A 5 mm steel rod spins across the end of an enrober's belt at about 450 rpm and takes the chocolate tails off the goods. It needs a bearing in each side plate. The plates are 6 mm thick and have a reamed 8 mm hole. Outside the rear plate a pulley's hub turns with the rod, its face 2.0 mm from the plate. Outside the front plate a collar does the same, 1.8 mm away. These two faces locate the rod endways and need something to run against. The pulley's round belt pulls with up to 30 N. The place is warm, sticky and next to unwrapped food, so no grease is allowed. Workshops must be able to renew the bearing with simple means. 80 a year.

No grease beside food means a plastic that runs dry on steel. I turn the bush from acetal rod and ream it in the same chucking, so that bore and outside are concentric.

The outside is 8.04 mm, a light press in the 8 mm hole that can be pushed out again when worn. Pressing closes the bore a little, so it is made 5.1 mm for the 5 mm rod.

A flange 11 mm across and 1.5 mm thick lies on the plate's outer face. It is the thrust face for hub and collar, and leaves them 0.5 and 0.3 mm of play. It also lengthens the bore to 7.5 mm: 30 N over 5 × 7.5 mm is 0.8 MPa. At this speed the bush will wear, so I treat it as a service part.

The part in OpenSCAD (millimetres):

```openscad
// Detailer bush.

$fn = 96;

PLATE_T = 6;
DETAILER_D = 5;
DETAILER_SEAT = 8;
COLLAR_D = 11;

hole = DETAILER_D + 0.1;
outside = DETAILER_SEAT + 0.04;
rim = COLLAR_D;
rim_t = 1.5;
length = PLATE_T;

// A body of revolution about z, through [diameter, z] points.
module turned(points) {
    rotate_extrude()
        polygon([for (p = points) [p[0] / 2, p[1]]]);
}

turned([
    [hole, -length],
    [outside, -length],
    [outside, 0],
    [rim, 0],
    [rim, rim_t],
    [hole, rim_t]
]);
```
